Design the fork that reaches under a 300 mm, 128 g wafer in its carrier. Millimetres: x from the wrist axis, z from the fork's seat; wafer centre x 270, edge z 3.75.

- Seat: from x 95, between supports at y ±41 that end at x 129.5. 3 mm dowels at x 103, y ±21; M3 clamp screws at x 103, y ±11.5 and ±34.5.
- Fingers on the tips: x 393 to 416, y ±62 to ±75, 2.25 mm high. M1.6 screws at 411.5/±65 and 407/±70.5. Fork plus finger: 3.5 mm at most.
- A light beam crosses at x 412. Its heads, 8 x 2 x 1.2 mm: y ±58.5; 0.5 mm fibres reach them from y ±29 at the root.
- Carrier shelves: 250 mm apart.

Tips may sag 0.5 mm with a wafer. Transport: 15 g. Wafers reach 80 °C. 300 a year, no press tools.

Stiffness rules this part. Alumina 2.5 mm thick should sag about 0.3 mm with a wafer (estimate); aluminium has a fifth of the stiffness and would sag over 1 mm. It is diamond-ground from a fired plate, which needs no press tool.

The root is 80 mm wide, to pass between the supports. Two 20 mm tines follow, 150 mm across. They thin from below to 1.2 mm, so that blade and finger make 3.45 mm.

At 15 g the blade's own weight gives 0.19 kg x 147 m/s² x 0.11 m = 3 N·m at the clamp. The holes leave 58 mm of width: 3,000 / (58 x 2.5² / 6) = 50 MPa, far below alumina's strength.

The clamp screws pass through 4 mm holes without touching. Holes sunk from below take bonded, threaded inserts for the fingers. Grooves of 2.05 x 0.65 mm lead the fibres and aim the heads.

CAD program (CadQuery, mm):

```python
"""Blade. For 300 mm carriers: every section that enters a slot is under 3.5 thick, fingers included, and narrower than the shelves' tips."""

from math import cos, radians, sin, tan
import cadquery as cq

BOND = 0.05  # play of a bonded seat
FRONT_X = 94


def both_sides(*spots):
    return [(x, side * y) for x, y in spots for side in (1, -1)]


DOWEL_D = 3
BLADE_T, BLADE_CHAMFER = 2.5, 0.3
TIP_T, TAPER_X0, TAPER_X1 = 1.2, 310, 393  # the tines thin from below toward the tips, which leaves the fingers their height
ROOT_X, ROOT_Y, TIP_X, TIP_R = FRONT_X + 1, 40, 416, 3
TINE_IN, TINE_OUT = 55, 75
FORK_ANGLE, FORK_X, CROTCH_X, CROTCH_Y, CROTCH_R, FLANK_R = 25, 142, 195, 16, 15, 60
BLADE_SCREW_HOLE_D = 4  # no screw touches the ceramic
CLAMP_X = 103
CLAMP_PITCH = 23
CLAMP_YS = [(k - 1.5) * CLAMP_PITCH for k in range(4)]
BLADE_DOWELS, BLADE_DOWEL_PLAY = both_sides((CLAMP_X, 21)), 0.04
FIBRE_ROOT_Y = 29
FIBRE_TIP_Y = 58.5
FIBRE_TURN_X = 165
FIBRE_R = 60
BEAM_X = 412
BEAM_W = 2
MAP_HEAD_W = 2
GROOVE_W, GROOVE_DEPTH = MAP_HEAD_W + BOND, 0.65  # its ground walls and floor aim the mapping head
FINGER_HOLES = ((-4.5, -10), (-9, -4.5))  # from the left tip's outer corner
FINGER_SCREWS = both_sides(*[(TIP_X + x, TINE_OUT + y) for x, y in FINGER_HOLES])
INSERT_D = 3.2
INSERT_HEAD_D = 3.9
INSERT_RIM = 0.2
INSERT_HOLE_D = INSERT_D + BOND
INSERT_SINK_D = INSERT_HEAD_D + 2 * INSERT_RIM
CLAMP_SCREWS = [(CLAMP_X, y) for y in CLAMP_YS]


def symmetric(*half):
    """A polygon's corners, anticlockwise, from those on the left listed rear to front."""
    return [(x, -y) for x, y in half] + list(reversed(half))


def fibre_line(start_x, end_x, shift=0):
    """The left fibre's course through the blade, shifted sideways: its ends and the ends of its two bends."""
    angle = radians(FORK_ANGLE)
    turn_x = FIBRE_TURN_X + (FIBRE_TIP_Y - FIBRE_ROOT_Y) / tan(angle)
    reach = FIBRE_R * tan(angle / 2)  # from a corner to the ends of its bend
    along_x, along_y = reach * cos(angle), reach * sin(angle)
    side_x, side_y = -shift * sin(angle), shift * cos(angle)
    return [
        (start_x, FIBRE_ROOT_Y + shift),
        (FIBRE_TURN_X - reach, FIBRE_ROOT_Y + shift),
        (FIBRE_TURN_X + along_x + side_x, FIBRE_ROOT_Y + along_y + side_y),
        (turn_x - along_x + side_x, FIBRE_TIP_Y - along_y + side_y),
        (turn_x + reach, FIBRE_TIP_Y + shift),
        (end_x, FIBRE_TIP_Y + shift),
    ]


def fibre_track(width, start_x, end_x, z):
    """A band along the left fibre, with square ends."""
    right = fibre_line(start_x, end_x, -width / 2)
    left = fibre_line(start_x, end_x, width / 2)[::-1]
    band = cq.Workplane("XY", origin=(0, 0, z)).moveTo(*right[0])
    for side in (right, left):
        band = (
            band.lineTo(*side[1])
            .tangentArcPoint(side[2], relative=False)
            .lineTo(*side[3])
            .tangentArcPoint(side[4], relative=False)
            .lineTo(*side[5])
        )
        if side is right:
            band = band.lineTo(*left[0])
    return band.close()


def blade_body(stock=0):
    """The blade without its holes. It is ground from a fired plate, so no size depends on shrinkage; the stock is lapped off both faces."""
    slope, relief = tan(radians(FORK_ANGLE)), BLADE_T - TIP_T
    outer_x, inner_x = FORK_X + (TINE_OUT - ROOT_Y) / slope, CROTCH_X + (TINE_IN - CROTCH_Y) / slope
    plan = symmetric((ROOT_X, ROOT_Y), (FORK_X, ROOT_Y), (outer_x, TINE_OUT), (TIP_X, TINE_OUT),
                     (TIP_X, TINE_IN), (inner_x, TINE_IN), (CROTCH_X, CROTCH_Y))
    body = cq.Workplane("XY", origin=(0, 0, -stock)).polyline(plan).close().extrude(BLADE_T + 2 * stock)
    for xs, radius in (((TIP_X,), TIP_R), ((CROTCH_X, inner_x), CROTCH_R), ((FORK_X, outer_x), FLANK_R)):
        body = body.edges("|Z").filter(lambda e: any(abs(e.Center().x - x) < 1e-4 for x in xs)).fillet(radius)

    taper = (
        cq.Workplane("XZ")
        .polyline([(TAPER_X0, -stock), (TIP_X, -stock), (TIP_X, relief), (TAPER_X1, relief)])
        .close()
        .extrude(TINE_OUT, both=True)
    )
    body = body.cut(taper)

    flanks = body.faces().filter(lambda f: abs(f.normalAt().z) < 1e-4 and f.Center().x > ROOT_X + 1)
    body = flanks.edges("not |Z").chamfer(BLADE_CHAMFER + stock)

    groove = fibre_track(GROOVE_W, ROOT_X, TIP_X, BLADE_T + stock).extrude(-(GROOVE_DEPTH + stock))
    # windows for the beam
    windows = cq.Workplane("XY", origin=(BEAM_X, 0, BLADE_T - GROOVE_DEPTH)).box(
        BEAM_W, 2 * FIBRE_TIP_Y, BLADE_T, centered=(True, True, False)
    )
    return body.cut(groove).cut(groove.mirror("XZ")).cut(windows)


top = cq.Workplane("XY", origin=(0, 0, BLADE_T))
tip_underside = cq.Workplane(cq.Plane(origin=(0, 0, BLADE_T - TIP_T), xDir=(1, 0, 0), normal=(0, 0, -1)))

result = (
    blade_body()
    .copyWorkplane(top)
    .pushPoints(CLAMP_SCREWS)
    .hole(BLADE_SCREW_HOLE_D)
    .copyWorkplane(tip_underside)
    .pushPoints(FINGER_SCREWS)
    .cskHole(INSERT_HOLE_D, INSERT_SINK_D, 90)
    .copyWorkplane(top)
    .pushPoints(BLADE_DOWELS)
    .hole(DOWEL_D + BLADE_DOWEL_PLAY)
)
```
